- The moving floor of a parts feeder. It shuttles 15 mm lengthwise to carry small plastic parts, and slips under them on the way back.
- Datum: feeder's front y = 0, centreline x = 0.
- It slides on a flat aluminium board, between side grooves 213.4 mm apart and 4.6 high. The lips above them leave 206 mm open.
- End wipers stand 0.3 mm above it, at y = 21 to 24 and y = 1,046 to 1,049. No gap may open under either at any point of the stroke, which goes toward the rear. Beyond the wipers nothing stands in the way of the sheet's ends.
- A driver under it, with two M4 threads at x = ±11, y = 822 at the start of the stroke, moves it with up to 290 N.
- A lamp 28 mm below shines up through it at y = 155 to 395, where the board has a window 180 mm wide. The board is also cut away, 198 mm wide, from its front to y = 70.
- Load: about 7 kg of parts. Normal room humidity. 200 a year.

The lamp asks for a material that passes light, and the shuttling for one that slides dry and wears slowly. White PA6 sheet does both, and a router cuts it in one setting.

The wipers and the stroke fix the length. The sheet runs from y = 3 to 1,052 at rest and from 18 to 1,067 at full stroke. At its worst it still reaches 3 mm past either wiper.

PA6 takes up water and grows. At 1% a 211 mm width gains 2.1 mm, and the grooves leave 2.4 mm in all. The edges run 2.5 mm under each lip, or 1.3 mm if the sheet lies to one side, so small parts can't get beneath. The length gains 10.5 mm, 8.2 mm of it forward of the driver and 2.3 mm behind. At rest the front end then stands at y = -5, and at full stroke the rear end at 1,069; both ends are free to do so.

It is 4 mm thick. Over the lamp it spans 180 mm. The 7 kg spread evenly and its own weight make 0.00037 N/mm², and with 1,000 MPa for moist PA6 a strip sags 5 × 0.00037 × 180⁴ / (384 × 1,000 × 4³ / 12) = 0.9 mm. Creep may double that, still far from the lamp. At the front it overhangs the board by only 75 mm when grown, and sags less. The two M4 countersinks are about 2.5 mm deep, which leaves 1.5 mm under the heads, and these lie flush so that no part catches. The driver's 290 N is shared by the two screws. The corners are rounded to 3 mm.

The model, in FreeCAD:

```python
"""Feed sheet."""

import FreeCAD as App
import Part
from FreeCAD import Vector

CLEAR = {2.5: 2.9, 3: 3.4, 4: 4.5, 5: 5.5, 6: 6.6, 8: 9, 10: 11}
BOARD_Z = 150
BOARD_T = 10
BOARD_TOP = BOARD_Z + BOARD_T
FEED_HALF, FEED_Y, FEED_T = 105.5, (3, 1052), 4
RAM_LENGTH = 50  # compact air cylinder
ROD_OUT = 6
FEED_AT_Y = 760
DRIVER_SIZE, DRIVER_HOLES = (36, 12, 40), (-11, 11)
DRIVER_Y = FEED_AT_Y + RAM_LENGTH + ROD_OUT + DRIVER_SIZE[1] / 2


def countersunk(shape, spots, m, through):
    tools = []
    for p in spots:
        tools.append(Part.makeCylinder(CLEAR[m] / 2, through, p - Vector(0, 0, through)))
        tools.append(Part.makeCone(m / 2, 1.12 * m, 0.62 * m, p - Vector(0, 0, 0.62 * m)))
    return shape.cut(tools)


def slab(corner, size, radius, height):
    box = Part.makeBox(size[0], size[1], height, corner)
    upright = [e for e in box.Edges if e.BoundBox.ZLength > height / 2]
    return box.makeFillet(radius, upright)


DRIVER_SEATS = [Vector(x, DRIVER_Y, BOARD_TOP + FEED_T) for x in DRIVER_HOLES]

part = slab(Vector(-FEED_HALF, FEED_Y[0], BOARD_TOP), (2 * FEED_HALF, FEED_Y[1] - FEED_Y[0]), 3, FEED_T)
part = countersunk(part, DRIVER_SEATS, 4, FEED_T)

result = part.removeSplitter()
Part.show(result)
```
